- Holds a cable clamp out to the side of a moving crank on a robot arm, where the conduit begins its loop over the elbow.
- Datum: the centre of a round pad, 66 mm across, on the crank; x toward the clamp, z out of the pad.
- The pad has M8 threads at x = ±13 mm.
- The clamp's seat faces +x at x = 188 mm, centred at z = −108, behind the pad's plane. The clamp covers 30 mm across and 72 mm along z, with two M6 screws 54 mm apart along z that reach 7 mm into what carries them.
- Conduit and cables pull with up to 100 N in any direction, the conduit 31 mm beyond the clamp's seat and the cables 62 mm.
- Indoors, in view. A rod 60 mm wide, hinged to the crank at x = −97 mm, y = 0, swings behind the pad's plane, at z = −66 to −94 mm. When the arm just touches its forward buffer, the rod lies on the −y side, 13° from the x axis. With the buffer squeezed to half it comes to 9.8°, and must still pass clear. Nothing else limits the room beyond the crank.
- One per robot, 200 robots a year.

Pad and clamp seat stand at right angles, so one strip with one bend joins them: flat on the pad, out to 188 mm, then down behind it to z = −150, just past the clamp. When the arm just touches its forward buffer, the rod is still 11 mm from the strip's edge.

With the buffer squeezed to half, the strip as drawn is in the rod's way. Its edge is then 279 × sin 9.8° − 22 × cos 9.8° = 26 mm from the rod's middle line, and the rod takes 30, so they overlap by 4 mm. From z = −50 mm down, the strip's −y edge must be cut back from y = −22 to −15 mm. That leaves over 2 mm of air, and the clamp's 30 mm still lie fully on the strip.

The strip is mild steel, 44 mm wide and 6.35 thick. It is weakest at the outer M8 screw's hole, when it is pulled off the pad. The cables lie 62 mm beyond the clamp's seat, 237 mm out from that hole and 108 mm behind the pad's plane, so the worst pull, taken as if all of it came there, has a lever of √(237² + 108²) = 260 mm. Bending across the 9 mm hole is 26,000 / ((44 − 9) × 6.35² / 6) = 111 MPa, under half of the 235 MPa at which mild steel yields. The thickness also gives the M6 clamp screws six full threads in the sheet itself, so no nuts have to be held behind it.

The inside of the bend has an 8 mm radius, larger than the thickness, so the outer skin does not crack. The strip is laser cut and bent once, then drilled and tapped in a jig, which ties the holes to the finished bend. Black powder coat.

CAD program (build123d, mm):

```python
"""Outrigger."""

import math
from collections import namedtuple
from build123d import *

STOCK = 3                                   # on machined faces of castings
PITCH = {3: 0.5, 4: 0.7, 5: 0.8, 6: 1, 8: 1.25, 10: 1.5, 12: 1.75, 16: 2, 20: 2.5}
CLEAR = {3: 3.4, 4: 4.5, 5: 5.5, 6: 6.6, 8: 9, 10: 11, 12: 13.5, 16: 17.5}
TAP_DRILL = {3: 2.5, 4: 3.3, 5: 4.2, 6: 5, 8: 6.8, 10: 8.5, 12: 10.2, 16: 14, 20: 17.5}
HEAD = {3: (5.5, 2.5), 4: (7, 3), 5: (8.5, 4), 6: (10, 5), 8: (13, 6), 10: (16, 8), 12: (18, 10), 16: (24, 14)}
DOWEL_SLOT, DOWEL_FLOAT = 10.05, 1          # a far pair's second dowel enters a slot: its width, and the room each way along it
ZERO_KEY = 10
SHEET = 6.35
CLAMP_GAP = 54


def polar(r, angle):
    return (r * math.cos(math.radians(angle)), r * math.sin(math.radians(angle)))


def plus(a, b):
    return tuple(u + v for u, v in zip(a, b))


def face(origin, normal, x_dir=None):
    """A plane that looks along its normal."""
    return Plane(origin, x_dir or ((0, 1, 0) if abs(normal[0]) > 0.9 else (1, 0, 0)), normal)


def up(z, at=(0, 0)):
    return face((*at, z), (0, 0, 1))


Seat = namedtuple("Seat", "name plane d high inner stock lead fit ramp", defaults=(0, STOCK, 0, False, 45))
Notch = namedtuple("Notch", "name plane")
Slot = namedtuple("Slot", "name plane depth")
Pad = namedtuple("Pad", "name plane size inner")
Holes = namedtuple("Holes", "name plane points d depth tap spot ream pitch", defaults=(0, None, False, 0))


def tapped(name, plane, points, size, depth, spot=None):
    return Holes(name, plane, points, TAP_DRILL[size], depth, size, spot, pitch=PITCH[size])


def through(name, plane, points, size, wall, sunk=0):
    return Holes(name, plane, points, CLEAR[size], wall + 1, 0, (math.ceil(HEAD[size][0]) + 2, sunk) if sunk else None)


def drilled_depth(holes):
    return holes.depth + 3 * holes.pitch


def lathe_solid(profile, plane=Plane.XY):
    """A profile of (r, z), turned about the plane's normal."""
    return Solid.revolve(Face(Wire.make_polygon([(r, 0, z) for r, z in profile])), 360, Axis.Z).moved(plane.location)


def pad_outline(pad):
    half = pad.size / 2
    return oblong(-half, -half, half, half, 12).moved(pad.plane.location)


def notch_outline(notch):
    return oblong(0, -ZERO_KEY / 2, 26, ZERO_KEY / 2, 4).moved(notch.plane.location)


def slot_outline(slot):
    return Face(belt([(s * DOWEL_FLOAT, 0, DOWEL_SLOT / 2) for s in (-1, 1)])).moved(slot.plane.location)


def cutters(feature):
    """What the tools take away for one feature."""
    if isinstance(feature, Pad):
        return [Solid.extrude(pad_outline(feature), feature.plane.z_dir * (STOCK + 1))]
    if isinstance(feature, Notch):
        return [Solid.extrude(notch_outline(feature), feature.plane.z_dir * -ZERO_KEY)]
    if isinstance(feature, Slot):
        return [Solid.extrude(slot_outline(feature), feature.plane.z_dir * -feature.depth)]
    if isinstance(feature, Seat):
        r, high, lead, slope = feature.d / 2, feature.high, feature.lead, math.tan(math.radians(feature.ramp))
        mouth = [(r, high - lead / slope), (r + lead + 0.2 * slope, high + 0.2), (0, high + 0.2)] if lead else [(r, high), (0, high)]
        return [lathe_solid([(0, 0), (r, 0), *mouth], feature.plane)]
    r, deep = feature.d / 2, drilled_depth(feature)
    wide = feature.tap / 2 or r
    thread = [(r, -feature.depth), (wide, -feature.depth)] if feature.tap else []
    top = [(wide, 0), (feature.spot[0] / 2, 0), (feature.spot[0] / 2, feature.spot[1]), (0, feature.spot[1])] if feature.spot else [(wide, 0.5), (0, 0.5)]
    one = lathe_solid([(0, -deep - 0.6 * r), (r, -deep), *thread, *top])
    return [one.moved(place) for place in heads(feature)]


def heads(holes):
    return [holes.plane.location * Pos(*p) for p in holes.points]


def rounded(corners):
    """A face from corners (x, y, radius)."""
    outline = Face(Wire.make_polygon([c[:2] for c in corners]))
    for x, y, radius in corners:
        if radius:
            outline = outline.fillet_2d(radius, [min(outline.vertices(), key=lambda v: math.hypot(v.X - x, v.Y - y))])
    return outline if outline.normal_at().Z > 0 else -outline


def oblong(x0, y0, x1, y1, r):
    return rounded([(x0, y0, r), (x1, y0, r), (x1, y1, r), (x0, y1, r)])


def belt(circles):
    """The outline of a belt laid anticlockwise round circles (x, y, r)."""
    pairs = list(zip(circles, circles[1:] + circles[:1]))
    normals = [math.degrees(math.atan2(b[1] - a[1], b[0] - a[0]) - math.acos((a[2] - b[2]) / math.dist(a[:2], b[:2]))) for a, b in pairs]
    on = lambda c, angle: plus(c[:2], polar(c[2], angle))
    edges = []
    for (a, b), before, after in zip(pairs, normals[-1:] + normals[:-1], normals):
        edges.append(Edge.make_three_point_arc(on(a, before), on(a, before + (after - before) % 360 / 2), on(a, after)))
        edges.append(Edge.make_line(on(a, after), on(b, after)))
    return Wire(edges)


CLAMP_BOLTS = [(0, -CLAMP_GAP / 2), (0, CLAMP_GAP / 2)]
OUTRIGGER_BOLTS = [(-13, 0), (13, 0)]
HALF, BEND_R = SHEET / 2, 8


def strip(path, width):
    """A bent strip: path is its middle line in (x, z); it lies width across y."""
    with BuildPart() as piece:
        with BuildSketch(Plane.XZ):
            with BuildLine():
                FilletPolyline(*path, radius=BEND_R + HALF)
            trace(line_width=SHEET)
        extrude(amount=width / 2, both=True)
    return piece.part


OUTRIGGER_PATH, OUTRIGGER_STRIP = [(-28, HALF), (185, HALF), (185, -150)], 44
OUTRIGGER_CLAMP = face((OUTRIGGER_PATH[1][0] + HALF, 0, -108), (1, 0, 0))
OUTRIGGER_CUTS = [through("outrigger screws", up(SHEET), OUTRIGGER_BOLTS, 8, SHEET), tapped("clamp screws", OUTRIGGER_CLAMP, CLAMP_BOLTS, 6, SHEET + 3)]
blank = strip(OUTRIGGER_PATH, OUTRIGGER_STRIP)
features = OUTRIGGER_CUTS

with BuildPart() as piece:
    add(blank)
    for feature in features:
        add(cutters(feature), mode=Mode.SUBTRACT)

result = piece.part
```
